- Seals and cushions the place where a motor's wires leave its cast rear housing.
- Datum: motor axis, and the stator's end face at z = 0.
- Housing wall: 2.2 to 2.3 mm thick, outer face about 42.7 mm from the axis. It has a U-shaped notch, 10.9 mm wide at z = 0 and 10.2 mm at its end, z = 10.8, with 4.5 mm corners. The stator closes the open side.
- Wires: one 6.4 mm sleeve, square to the wall at z = 5.5. It ends inside in an 8.2 mm bead, 41 mm from the axis.
- Inside, a plastic wall stands 39.1 mm from the axis. Further in, a cable tie rated at 80 N straps the wires to the winding's circuit board.
- Buyers may lift the 4.2 kg motor by its wires. Expect a hot case, chips and cutting oil.
- It must go in by hand, without glue.
- 20,000 a year.

Cutting oil decides the rubber: NBR. Its limit is heat, so a long run with the motor holding has to confirm it.

The neck copies the notch's tapered U and slides in from the open side; the stator then shuts it in, so nothing needs glue. Outside, a D-shaped flange, 13.5 × 12.2 mm and 2.5 mm thick, covers the notch's edge. Inside, a lip 13.4 mm wide and 1 mm thick hooks behind the wall. It is only 5 mm long, beside the stator, and ends just short of the plastic wall.

To seal against oil, the neck is 0.3 mm bigger than the notch on both flanks and at its end, and stands 0.3 mm past z = 0, where the stator squeezes it. A neck of the notch's own size, flush with the stator, does not seal: the groove between flange and lip is 2.5 mm wide on a 2.2 mm wall, so only the sleeve presses the rubber outwards, and hardly into the neck's corners beside the stator. Now notch and sleeve together take 0.6 mm from the 2.7 mm of rubber beside the throat, or 22%, which is usual for a seal at rest. What stands past z = 0 is only 10.6 mm wide, in a notch of 10.9 mm, so the stator does not pinch it on the housing's edge. The U is tapered, so the flanks tighten only as the neck slides home, and it still goes in by hand.

The throat is 5.8 mm, so it squeezes the sleeve by 0.3 mm a side. Inwards the hole widens to 9.2 mm and takes the bead, which cannot easily pull through the throat. But the bead hands the pull on to the lip, and the lip cannot hold the motor: 4.2 kg pulls with 41 N on two ears, each with 5 × 1 mm in shear. That is 4 MPa, about twice the shear modulus of a 70 Shore rubber, so the ears fold into the hole and the part comes out. The cable tie inside has to take the lift: once the sleeve's bead lies in the part, the wires are pulled tight from the tie, and only then is the sleeve bonded to them. With slack in the wires, the lip would fold first. The tie's 80 N is the strap's strength, not its grip on the wires, so a pull test on a hot motor has to show that they do not slip. The outer mouth is chamfered, so the sleeve does not bend over a sharp edge. The part is pressed in a closed mould that parts through the hole, and a pin drawn inwards forms the hole.

The part in build123d (millimetres):

```python
"""Grommet. y runs out from the motor axis; z runs from the end face of the stator (the stack) into the rear housing (the rear bell). Flange and lip hold it on the wall, and the stack shuts it in."""

from math import radians, tan
from build123d import *

BODY = 85.5
CORE_DRAFT = 2
LEAD_IN = 0.5
ROOM = 40.6
WALL_H = 10.5
GROMMET_W, GROMMET_L, GROMMET_T, GROMMET_R, GROMMET_TIP_R = 13.5, 12.2, 2.5, 5.5, 0.8
EXIT_AT, EXIT_D = 5.5, 6.4  # the sleeve stands so far behind the stack
GRIP_D, GRIP_FROM = 5.8, 43.5  # the grommet's throat squeezes the sleeve, which is shrunk and bonded on the leads there once they are pulled tight from their tie
BEAD_D, BEAD_AT = 8.2, 41  # the sleeve runs through the wall and ends in a bead behind the throat
NOTCH_W, NOTCH_L, NOTCH_R, LIP_W, LIP_L, LIP_T, EXIT_FLARE = 10.6, 10.8, 4.5, 13.4, 5, 1, 1.7
NOTCH_INSIDE = ROOM - WALL_H * tan(radians(CORE_DRAFT))
NECK_SQUEEZE = 0.3  # the neck is so much bigger than the notch on each side, and stands so far past the stack's face


def rounded(corners):
    """A face through corners (x, y) or (x, y, radius)."""
    with BuildSketch() as sketch:
        Polygon(*[c[:2] for c in corners], align=None)
        for radius in sorted({c[2] for c in corners if len(c) > 2}):
            spots = [Vector(c[:2]) for c in corners if c[2:] == (radius,)]
            fillet([v for v in sketch.vertices() if any((Vector(v) - s).length < 1e-6 for s in spots)], radius)
    return sketch.sketch


def ring(profile):
    """A solid of revolution about z through (r, z) or (r, z, radius)."""
    with BuildPart() as part:
        with BuildSketch(Plane.XZ):
            add(rounded(profile))
        revolve(axis=Axis.Z)
    return part.part


def exit_notch(grown=0):
    """The U in the rear bell's wall that takes the grommet; x across, y away from the stack. The grommet's neck is the same U, grown."""
    lean = NOTCH_L / 2 * tan(radians(CORE_DRAFT))
    mouth, end = NOTCH_W / 2 + lean + grown, NOTCH_W / 2 - lean + grown
    return rounded([(mouth, -1), (end, NOTCH_L + grown, NOTCH_R + grown), (-end, NOTCH_L + grown, NOTCH_R + grown), (-mouth, -1)])


def grommet_hole():
    """Its throat grips the sleeve; it opens inward for the sleeve's bead, and its mouth is chamfered."""
    hole, squeeze, top, bottom = GRIP_D / 2, (EXIT_D - GRIP_D) / 2, BODY / 2 + GROMMET_T, NOTCH_INSIDE - LIP_T
    return Plane((0, 0, EXIT_AT), z_dir=(0, 1, 0)) * ring([(0, bottom), (hole + EXIT_FLARE, bottom), (BEAD_D / 2 - squeeze, BEAD_AT),
                                                           (hole, GRIP_FROM), (hole, top - LEAD_IN), (hole + LEAD_IN, top), (0, top)])


with BuildPart() as grommet:
    with BuildSketch(Plane.XZ.offset(-BODY / 2)):
        half = GROMMET_W / 2
        add(rounded([(half, 0, GROMMET_TIP_R), (half, GROMMET_L, GROMMET_R), (-half, GROMMET_L, GROMMET_R), (-half, 0, GROMMET_TIP_R)]))
    extrude(amount=-GROMMET_T)
    fillet(grommet.edges().group_by(Axis.Y)[-1], LEAD_IN)
    with BuildSketch(Plane.XZ.offset(-BODY / 2)):
        add(exit_notch(NECK_SQUEEZE))
        split(bisect_by=Plane.XZ, keep=Keep.BOTTOM)
        Rectangle(NOTCH_W, 2 * NECK_SQUEEZE)  # the stack squeezes this strip; it is narrower than the notch, so it isn't pinched on the bell's edge
    extrude(amount=BODY / 2 - NOTCH_INSIDE)
    with BuildSketch(Plane.XZ.offset(-NOTCH_INSIDE)):
        RectangleRounded(LIP_W, LIP_L, GROMMET_TIP_R, align=(Align.CENTER, Align.MIN))
    extrude(amount=LIP_T)
    add(grommet_hole(), mode=Mode.SUBTRACT)

result = grommet.part
```
